A circuit board of 90 × 120 mm has to stand upright on the deck of a small robot, and this piece holds it. The board's four M3 holes are 82 mm apart along the deck and 112 mm apart in height, the lower pair 15 mm up. Measured along the deck from the first pair, M3 screws can be driven from above at 20, 46.5 and 70.5 mm, right under the board's back face. The one at 20 mm has its thread in the deck; the other two pass through the deck into nuts in a wheel motor's bracket, which they help to hold. Behind the board, 15 mm away, is the inside of a vented cover. Two screw bosses of the cover, 8 mm high, stand on the deck below the board and reach to 8.5 mm behind its back face. Soldered pins stand out 3 mm at the back, and the motor drivers on the board need air on both sides. The board weighs about 100 g with its parts. Two a year are needed.

The board is light, but it needs distance behind it and air. I bend a sheet of 1.52 mm 5052-H32 aluminium into an upright wall, 98 mm wide and 134 mm high, with a 15 mm foot under the board.

The wall's outer face stands 8 mm behind the board, so self-clinching standoffs 8 mm long fit in four 4.2 mm holes and end flush outside. That leaves 6.5 mm for the pins and 7 mm to the cover, but only 0.5 mm to the cover's two bosses, so the wall can't move further back. The foot's three holes then lie 8 mm from the outer face, clear of the bend.

A window of 68 × 102 mm opens the wall behind the board, so that air from the vents reaches its back. What remains is a frame with 15 mm uprights. They carry 100 g easily but are soft sideways, so the wall should be backed by hand when plugs go in near the top.

The model, in CadQuery:

```python
"""Board wall. Origin on the deck, on the outer face, in line with the board's first pair of holes; x runs along the deck, z up, and the board lies toward -y."""

import cadquery as cq

SHEET = 1.52
M3_CLEAR = 3.4
CLINCH_D = 4.2
FOOT = 16  # this wall's foot is 1 shorter
DECK_Z = 63
DRIVES = {"front left": ((-105, -74), (-1, 0)), "front right": ((106, -79), (0, -1)), "rear right": ((105, 74), (1, 0)), "rear left": ((-106, 79), (0, 1))}
BRACKET_HOLES = 28
BRACKET_ROWS = (8.5, 32.5)
BOARD_WALL_X, BOARD_WALL_Y, BOARD_WALL_H, BOARD_WALL_SCREW = -128, (-8, 90), 134, 20
BOARD = (90, 120)
BOARD_AT = (41, 134)
BOARD_HOLES = (82, 112)

(drive_x, drive_y), _ = DRIVES["rear left"]
BOARD_WALL_SHARED = [(drive_x - BRACKET_HOLES / 2, drive_y - row) for row in BRACKET_ROWS]
BOARD_WALL_SPOT = (BOARD_WALL_SHARED[0][0], BOARD_WALL_SCREW)

left, right = BOARD_WALL_Y
foot = 1 - FOOT
middle = (left + right) / 2
board_center = (BOARD_AT[0], 0, BOARD_AT[1] - DECK_Z)

# A sheet that stands on a bent foot: outer face at y = 0, foot toward y = foot
wall = (
    cq.Workplane("YZ", origin=(left, 0, 0))
    .polyline([(0, 0), (foot, 0), (foot, SHEET), (-SHEET, SHEET), (-SHEET, BOARD_WALL_H), (0, BOARD_WALL_H)])
    .close()
    .extrude(right - left)
    .edges(cq.selectors.NearestToPointSelector((middle, 0, 0)))
    .fillet(2 * SHEET)
    .edges(cq.selectors.NearestToPointSelector((middle, -SHEET, SHEET)))
    .fillet(SHEET)
    .edges("|Y and >Z")
    .fillet(2)
)

window = (
    cq.Workplane("XZ", origin=board_center)
    .rect(BOARD[0] - 22, BOARD[1] - 18)
    .extrude(SHEET)
    .edges("|Y")
    .fillet(8)
)
holes = (
    cq.Workplane("XZ", origin=board_center)
    .rarray(*BOARD_HOLES, 2, 2)
    .circle(CLINCH_D / 2)
    .extrude(SHEET)
)
screws = (
    cq.Workplane("XY")
    .pushPoints([(spot[1], BOARD_WALL_X - spot[0]) for spot in BOARD_WALL_SHARED + [BOARD_WALL_SPOT]])
    .circle(M3_CLEAR / 2)
    .extrude(SHEET)
)

result = wall.cut(window).cut(holes).cut(screws)
```
